An actuator counts its screw's turns by comparing the angles of two magnets. This gear sits on the motor shaft's end, carries the first magnet and drives the second gear. Heights are from the shoulder on the shaft.

- Shaft end: 5 mm across, 5.5 mm long, with a flat 2 mm from its axis.
- Second gear: 25 teeth, module 0.8, 20° pressure angle, 19.6 mm away, with its teeth between heights 5 and 8.5. The first gear must have one tooth fewer.
- Magnet: 6 x 2.5 mm, magnetised across its diameter, to end at height 8.5 below a sensor board at 11. The gear must not distort its field.
- It must not slip on the shaft, and its angle is set once at assembly.
- Speed 2,700 rpm; it drives only the second gear's friction.
- 2,000 a year.

Steel would draw the magnet's field aside, so the gear is brass C360, which also turns and hobs cleanly. The blank is turned from bar, then 24 teeth of module 0.8 are hobbed. With the 25-tooth partner this gives 0.8 x 49 / 2 = 19.6 mm between centres.

The teeth are 3.5 mm wide, the full width of the partner's. Each tooth is thinned by 0.15 mm so the pair never binds.

Below the teeth is a hub 13 mm across and 5 mm long. Its wall round the 5 mm bore is 4 mm, just enough to hide an M3 x 4 set screw that bears on the shaft's flat.

The upper end is bored to 6.04 mm, 2.5 mm deep. The magnet is bonded in flush, on the same axis as the shaft, and the shaft's end stops 0.5 mm below it.

The part in build123d (millimetres):

```python
"""Pinion."""

import math
from build123d import *

BREAK = 0.3
MODULE = 0.8
PINION_TEETH = 24
BACKLASH = 0.15
GEAR_HUB_L = 5
GEAR_W = 3.5
PINION_HUB_D = 13
PINION_BORE = 5
MAGNET_D = 6
MAGNET_T = 2.5
UP = (Align.CENTER, Align.CENTER, Align.MIN)
DOWN = (Align.CENTER, Align.CENTER, Align.MAX)


def under(z):
    """A face at z that looks down; its coordinates are -x and y."""
    return Plane((0, 0, z), x_dir=(-1, 0, 0), z_dir=(0, 0, -1))


def hole(d, depth, lead=BREAK):
    """A hole into the face at each present location, with a lead-in chamfer."""
    Cylinder(d / 2, depth, align=DOWN, mode=Mode.SUBTRACT)
    if lead:
        Cone(d / 2, d / 2 + lead, lead, align=DOWN, mode=Mode.SUBTRACT)


def spur(teeth):
    """The outline of an involute gear of 20 degrees, with a tooth on +x."""
    pitch, press = MODULE * teeth / 2, math.radians(20)
    base, tip, root = pitch * math.cos(press), pitch + MODULE, pitch - 1.25 * MODULE
    involute = lambda r: math.tan(a := math.acos(min(base / r, 1))) - a
    half = lambda r: (math.pi * MODULE / 2 - BACKLASH) / (2 * pitch) + involute(pitch) - involute(r)
    at = lambda r, a: (r * math.cos(a), r * math.sin(a))
    radii, step = (base, (base + pitch) / 2, pitch, (pitch + tip) / 2, tip), 2 * math.pi / teeth
    with BuildSketch() as outline:
        with BuildLine():
            for a in (k * step for k in range(teeth)):
                for way in (1, -1):
                    Line(at(root, a + way * half(base)), at(base, a + way * half(base)))
                    Spline(*[at(r, a + way * half(r)) for r in radii])
                ThreePointArc(at(tip, a - half(tip)), at(tip, a), at(tip, a + half(tip)))
                ThreePointArc(at(root, a + half(base)), at(root, a + step / 2), at(root, a + step - half(base)))
        make_face()
    return outline.sketch


GEAR_L, MAGNET_SEAT = GEAR_HUB_L + GEAR_W, MAGNET_D + 0.04

with BuildPart() as pinion:
    Cylinder(PINION_HUB_D / 2, GEAR_HUB_L, align=UP)
    extrude(Plane.XY.offset(GEAR_HUB_L) * spur(PINION_TEETH), GEAR_W)
    with Locations(under(0)):
        hole(PINION_BORE, GEAR_L)
    with Locations((0, 0, GEAR_L)):
        hole(MAGNET_SEAT, MAGNET_T)
    with Locations(Plane((0, PINION_HUB_D / 2, GEAR_HUB_L / 2), z_dir=(0, 1, 0))):
        hole(3, PINION_HUB_D / 2, 0)

result = pinion.part
```
